- Carries a toy robot's head on its torso; the head turns freely, nods 19° each way and leans 15° to each side.
- Datum: middle of the head's socket, z up, y back.
- Head: socket for an 8 mm ball, pressed by a rubber ring with about 18 N. Its mouth passes a stem up to 4.8 mm at 20°. Beside the neck the head's underside is 4.4 below the datum.
- Torso, two halves that close at y 0. Top seat 11.2 mm across, 7.2 below the datum. Through it a hole 5.52 across with flats 3.72 apart, to 8.5 below.
- Inside the chest, two spigots at x ±6, 19.3 below. They taper from 3.73 at the front boss face to 3.64 at the rear one; the faces are 2.4 apart.
- Room between the shoulder sockets: 19 mm wide.
- No play at the torso. Bears 0.34 N m in any direction.
- One per toy, 200,000 a year.

Acetal slides well in a plastic socket, needs no grease and moulds to a close ball. On the 4.6 mm stem 0.34 N m gives 32 × 340 / (π × 4.6³) = 36 MPa, about half its strength. A 1.3 mm radius eases the stem into its collar.

Play at the torso is removed by making the post slightly large. The key's flats are 3.8 mm apart in a 3.72 mm hole. The yoke below is 2.48 mm thick between bosses 2.4 mm apart, and its two tapered eyes are 0.04 mm tight on the spigots. The eyes sit about 12 mm below the collar, so a nodding load of 340 N mm reaches them as only some 28 N.

The ball is cored from above to keep it from sinking. The core stops 1.6 mm below the ball's middle, so the stem stays solid.

The part in build123d (millimetres):

```python
"""Neck post. The chest screws clamp its yoke between their bosses, and the castings squeeze its key.

Here z counts from the floor under the upright toy; the datum, the middle of the head's socket, is at z 72.8.
"""

import math
from build123d import *

NECK_Z = 72.8
GRIP = 0.04
LEAD_IN = 0.3
DRAFT = 1.5
SPIGOT_D = 3.6
SPIGOT = 1.2
NECK_BALL = 8
NECK_STEM = 4.6
TORSO_CEILING = 64.3
COLLAR_R, COLLAR_Z = 5.5, 65.7
KEY_D, KEY_FLAT, KEY_LOW, YOKE_T, YOKE_EYE_R = 5.6, 3.8, 60.5, 2.4, 3.3  # the neck post inside the chest
CHEST_SCREWS = [(-6, 53.5), (6, 53.5)]
X, Y, Z = Vector(1, 0, 0), Vector(0, 1, 0), Vector(0, 0, 1)


def tan(degrees):
    return math.tan(math.radians(degrees))


def both(half):
    """A run of points with its mirror image."""
    return [(-p[0], *p[1:]) for p in half[::-1] if p[0]] + list(half)


def along_y(x=0, y=0, z=0, way=1):
    return Plane((x, y, z), x_dir=X, z_dir=Y * way)


def outline(corners):
    """A polygon; a third number rounds that corner."""
    with BuildSketch() as sketch:
        points = [c[:2] for c in corners]
        clockwise = sum(a[0] * b[1] - a[1] * b[0] for a, b in zip(points, points[1:] + points[:1])) < 0
        Polygon(*(points[::-1] if clockwise else points), align=None)
        for u, v, radius in (c for c in corners if len(c) > 2):
            fillet(sketch.vertices().sort_by_distance((u, v, 0))[0], radius)
    return sketch.sketch


def turned(profile, at=Plane.XY):
    """A profile of (radius, height) revolved about the plane's normal."""
    with BuildPart() as body:
        with BuildSketch(Plane(at.origin, x_dir=at.y_dir, z_dir=at.y_dir.cross(at.z_dir))):
            add(outline(profile))
        revolve(axis=Axis(at.origin, at.z_dir))
    return body.part


def pin(diameter, start, end, at, draft=1.0):
    """A round boss or core pin along the plane's normal, which narrows from start to end."""
    return turned([(0, start), (diameter / 2, start), (diameter / 2 - abs(end - start) * tan(draft), end), (0, end)], at)


def peg_hole(diameter, mouth, floor, at, draft=1.0, lead=LEAD_IN):
    """A hole of that diameter at its floor, with a chamfered mouth."""
    r, way, rise = diameter / 2, math.copysign(1, floor - mouth), tan(draft)
    top = r + abs(floor - mouth) * rise + lead * 0.7
    return turned([(0, mouth - way), (top, mouth - way), (top, mouth), (r + (abs(floor - mouth) - lead) * rise, mouth + way * lead), (r, floor), (0, floor)], at)


def prism(sketch, at, depth, draft=0.0):
    with BuildPart() as body:
        with BuildSketch(at):
            add(sketch)
        extrude(amount=depth, taper=draft)
    return body.part


def block(u0, u1, v0, v1, at, depth, draft=DRAFT):
    return prism(outline([(u0, v0), (u1, v0), (u1, v1), (u0, v1)]), at, depth, draft)


def ball(diameter, at=(0, 0, 0), pole=Y):
    return Plane(at, x_dir=Z if pole != Z else Y, z_dir=pole) * Solid.make_sphere(diameter / 2)


def neck_key(play):
    with BuildPart() as key:
        add(pin(KEY_D + 2 * play, KEY_LOW, COLLAR_Z + 0.5, Plane.XY, 0))
        add(block(-5, 5, -KEY_FLAT / 2 - play, KEY_FLAT / 2 + play, Plane.XY.offset(60), 10, 0), mode=Mode.INTERSECT)
    return key.part


def neck_core():
    return turned([(0, NECK_Z - 1.6), (1.8, NECK_Z - 1.6, 1.2), (2.4, NECK_Z + 15), (0, NECK_Z + 15)])


def yoke_eye(x, z):
    """Tight on a chest spigot, with the same taper."""
    face = YOKE_T / 2 + GRIP
    return peg_hole(SPIGOT_D + 2 * SPIGOT * tan(1) - GRIP, -face, face + 0.01, along_y(x, 0, z))


r, (x, z) = NECK_STEM / 2, CHEST_SCREWS[1]
with BuildPart() as post:
    add(turned([(0, COLLAR_Z - 0.15), (COLLAR_R - 0.05, COLLAR_Z + 0.12), (COLLAR_R - 0.05, COLLAR_Z + 1, 0.3),
                (r, COLLAR_Z + 1.3, 1.3), (r, NECK_Z), (0, NECK_Z)]))
    add(ball(NECK_BALL, (0, 0, NECK_Z)))
    add(neck_key(0))
    with BuildSketch(Plane.XZ):
        add(outline(both([(2, TORSO_CEILING - 0.5), (x + YOKE_EYE_R, z + 1.6, 3), (x + YOKE_EYE_R, z - YOKE_EYE_R, 3)])))
    extrude(amount=YOKE_T / 2 + GRIP, both=True)
    add([yoke_eye(*screw) for screw in CHEST_SCREWS], mode=Mode.SUBTRACT)
    add(neck_core(), mode=Mode.SUBTRACT)

result = post.part
```
